- Carries a motor's torque along the inside of a robot's forearm to the wrist.
- Datum: the shaft's rear end, z = 0, with z forward.
- Rear: a coupling with a 23.95 mm bore, 36 mm deep, and a keyway for an 8 × 7 × 28 key centred at z 19.
- Front: a spindle with a bearing at z 696 to 700, a 15 mm pilot from there back to z 680, and a male spline at z 665 to 645 (16 teeth, module 0.8, 25°). An O-ring on the pilot seals the spline's grease in.
- The shaft is pushed onto the spindle blind, from behind, and the forearm may grow by 0.5 mm with heat.
- Round it: another shaft with a 30 mm bore.
- 12 N m without end, 30 N m at peak, reversing; 3,200 rpm.
- 1,000 a year.

A precision tube of 24 × 12 mm needs little cutting and leaves 3 mm to the shaft round it. Taken as simply supported at both ends of its 693 mm, it starts to whirl at about 6,800 rpm, twice its speed.

The front end stops 3 mm short of the spindle's bearing. The internal spline runs from z 642 to 665, 3 mm longer than the male teeth at the rear, so the joint can slide both ways. It is cut into the 12 mm bore, where it would end against solid metal and leave the tool no room to run out. So there is a groove behind the teeth, 15 mm across and 5 mm wide, from z 637 to 642; it clears the tooth roots, which are 14.6 mm across. In front of the teeth the bore opens to 15.04 mm, which takes the pilot with 0.04 mm of play and gives the O-ring a ground wall. A 2.5 mm chamfer leads the spindle in. The shaft can lie 3 mm off centre in the one round it, and the spindle's end is 12.8 mm across: a 1 mm chamfer would catch it only up to 2.1 mm off centre, and this one catches 3.6 mm. The plain bore ends at z 690.5, which is 2.5 mm in front of the O-ring's groove, so the forearm's 0.5 mm of growth doesn't uncover the ring.

The rear key seat is 4 mm deep and leaves 2 mm of wall. The material is 42CrMo4, so the spline can be induction hardened against fretting. The outside is ground for the shrink fit in the coupling.

CAD program (CadQuery, mm):

```python
"""J6 drive shaft."""

import math
import cadquery as cq

FOREARM_LENGTH = 1280
PLAY = 0.04
LEAD_IN = 0.4
KEY_8 = (8, 7, 28, 4)  # width, height, length, sunk
J6_SPLINE = (0.8, 16)  # module, teeth; involute, side fit
SPLINE_ANGLE = 25  # where ISO 4156 has 30
J6_SPINDLE_END, END_FLOAT = 481, 3
J6_STUB = (20, 15, 15, 16)  # from the spindle's end: teeth, the hob's run-out, pilot diameter and length
stub_length, neck, pilot_diameter, pilot_length = J6_STUB
J6_SHOULDER = J6_SPINDLE_END - stub_length - neck - pilot_length
J6_TUBE = (24, 12, 154, FOREARM_LENGTH - J6_SHOULDER - END_FLOAT)  # outer, bore, start, end
KEY_INSET = 19
RELIEF, RELIEF_WIDTH = 15, 5  # groove behind the internal spline, where its cutter runs out
MOUTH = 2.5  # chamfer that catches the spindle's end when the shaft is pushed on blind


def polar(radius, angle):
    return radius * math.cos(math.radians(angle)), radius * math.sin(math.radians(angle))


def keyseat(diameter, key, z):
    """A key's pocket on the +x side of a shaft along z."""
    width, height, length, sunk = key
    plane = cq.Plane((diameter / 2 - sunk, 0, z), (0, 0, 1), (1, 0, 0))
    return cq.Workplane(plane).slot2D(length, width).extrude(height)


def spline_flanks(spline):
    """Three points on each flank of an internal involute spline, in order round it, with a gap of the shaft on +x."""
    module, teeth = spline
    pitch, angle = module * teeth / 2, math.radians(SPLINE_ANGLE)
    base, radii = pitch * math.cos(angle), [pitch + module * rise for rise in (-0.6, 0, 1.1)]

    def half_gap(radius):
        roll = math.acos(base / radius)
        return math.degrees(math.pi * module / 4 / pitch + math.tan(roll) - roll - math.tan(angle) + angle)

    flank = cq.Edge.makeThreePointArc(*(cq.Vector(*polar(r, half_gap(r))) for r in (pitch + module * rise for rise in (-0.5, 0.2, 1))))
    centre = flank.arcCenter()
    reach = centre.Length
    angles = [math.degrees(math.atan2(centre.y, centre.x) - math.acos((r * r + reach * reach - flank.radius() ** 2) / (2 * r * reach))) for r in radii]
    return [[polar(r, 360 * gap / teeth + hand * a) for r, a in zip(radii, angles)][::hand] for gap in range(teeth) for hand in (-1, 1)]


def splined(spline, z0, z1):
    """The cutter of a spline in a tube's bore."""
    flanks = spline_flanks(spline)
    teeth = cq.Workplane("XY", origin=(0, 0, z0)).moveTo(*flanks[0][0])
    for one, other in zip(flanks, [*flanks[1:], flanks[0]]):
        teeth = teeth.threePointArc(one[1], one[2]).lineTo(*other[0])
    return teeth.close().extrude(z1 - z0)


outer_diameter, bore_diameter, start, end = J6_TUBE
length = end - start
outer, bore, relief, pilot = outer_diameter / 2, bore_diameter / 2, RELIEF / 2, (pilot_diameter + PLAY) / 2
module = J6_SPLINE[0]

# Where the spline in the tube's mouth ends and starts.
high = length - pilot_length - neck + END_FLOAT
low = high - stub_length - END_FLOAT

# Corners (radius, height) of the turned tube, up its outside and back down its bore.
profile = [
    (outer - LEAD_IN, 0), (outer, LEAD_IN),
    (outer, length - LEAD_IN), (outer - LEAD_IN, length),
    (pilot + MOUTH, length), (pilot, length - MOUTH),
    (pilot, high),
    (bore + module, high), (bore, high - module),
    (bore, low + LEAD_IN), (bore + LEAD_IN, low),
    (relief, low), (relief, low - RELIEF_WIDTH),
    (bore + LEAD_IN, low - RELIEF_WIDTH), (bore, low - RELIEF_WIDTH - LEAD_IN),
    (bore, LEAD_IN), (bore + LEAD_IN, 0),
]

result = (
    cq.Workplane("XZ")
    .polyline(profile)
    .close()
    .revolve(360, (0, 0, 0), (0, 1, 0))
    .cut(keyseat(outer_diameter, KEY_8, KEY_INSET))
    .cut(splined(J6_SPLINE, low, high))
)
```
